In a bonder's head, this shelf holds the magnet pot of a force coil upright beside a vertical frame wall. With the centre of the pot's foot as datum (mm, z up), the pot is 41 in diameter, weighs 0.26 kg with its magnet and pole piece, and has M3 threads in its foot at x ±17; an air dashpot of 16 diameter stands at (14.5,-33) on an M5 stud 6 long; and the wall is the plane y 22, with 4.5 holes at x ±16, z -16 for M4 screws from its far side, on a pad 51 wide that reaches 24 below the datum. The coil pushes up with at most 4 N and runs with 0.5 clearance in the pot, so the shelf must stand square; 300 a year.

The load is small: the coil's 4 N, which presses the pot down, and the pot's own 2.6 N make 145 N·mm at 22 mm from the wall. Squareness matters more, because the coil has only 0.5 mm around it. I mill the shelf from 6061 bar as an L, so that seat and wall face are cut true to each other, which a folded bracket wouldn't give.

The top is 50 mm wide and 7 mm thick and runs from the wall to y -44, 3 mm past the dashpot. The pot's M3 screws come from below and are countersunk, so the underside stays flat. The 7 mm also holds the whole of the dashpot's M5 stud.

The leg is 9 mm thick and reaches 23 mm down, within the wall's pad. Its two M4 threads go right through, so the screws come from the wall's far side and need no nuts under the shelf. Anodising finishes it.

The part in build123d (millimetres):

```python
"""Actuator shelf."""

from build123d import *

Y = Vector(0, 1, 0)
Z = Vector(0, 0, 1)
ADD = Mode.ADD
CUT = Mode.SUBTRACT


def seat(at, out=Z, across=None):
    """A place whose z axis points out of the work, as a screw's head does."""
    return Location(Plane(origin=at, z_dir=out, x_dir=across))


def raised(seats, by):
    return [s * Pos(0, 0, by) for s in seats]


CLEAR = {2: 2.4, 3: 3.4, 4: 4.5, 5: 5.5, 6: 6.6, 8: 9}
WEB = (22, 28)
SHELF_SEATS = [seat((x, WEB[0], -16), Y) for x in (-16, 16)]
SHELF_T = 7
POT_SCREWS = [seat((x, 0, 0), -Z) for x in (-17, 17)]
DASHPOT = Pos(14.5, -33, 0)


def rounds(seats, d, z0, z1, mode=ADD):
    with Locations(*raised(seats, (z0 + z1) / 2)):
        Cylinder(d / 2, abs(z1 - z0), mode=mode)


def cones(seats, d0, d1, z0, z1, mode=ADD):
    with Locations(*raised(seats, (z0 + z1) / 2)):
        Cone(d0 / 2, d1 / 2, z1 - z0, mode=mode)


def bores(seats, d, z0, z1):
    rounds(seats, d, z0, z1, CUT)


def countersinks(seats, d, depth):
    bores(seats, CLEAR[d], -depth, 0)
    cones(seats, d, 2.24 * d, -0.62 * d, 0, CUT)


def outline(*corners):
    """A closed sketch through (u, v) or (u, v, corner radius)."""
    with BuildSketch(mode=Mode.PRIVATE) as sketch:
        Polygon(*[c[:2] for c in corners], align=None)
        for c in corners:
            if len(c) > 2 and c[2] > 0:
                fillet(sketch.vertices().sort_by_distance((*c[:2], 0))[0], c[2])
    return sketch.sketch


def prism(sketch, plane, a, b, taper=0):
    """The sketch on the plane, drawn from height a to b, narrowing toward b."""
    face = sketch.face() if sketch.face().normal_at().Z > 0 else -sketch.face()
    solid = Solid.extrude_taper(face, Z * abs(b - a), taper) if taper else Solid.extrude(face, Z * abs(b - a))
    return plane.offset(a) * (solid if solid.center().Z * (b - a) > 0 else solid.mirror(Plane.XY))


def front(sketch, x0, x1, mode=ADD, taper=0):
    add(prism(sketch, Plane.YZ, x0, x1, taper), mode=mode)


with BuildPart() as shelf:
    front(outline((-44, 0), (WEB[0], 0), (WEB[0], -23), (WEB[0] - 9, -23), (WEB[0] - 9, -SHELF_T), (-44, -SHELF_T)), -25, 25)
    countersinks(raised(POT_SCREWS, SHELF_T), 3, SHELF_T)
    bores([DASHPOT], 5, -SHELF_T, 0)
    bores(SHELF_SEATS, 4, -9, 0)

result = shelf.part
```
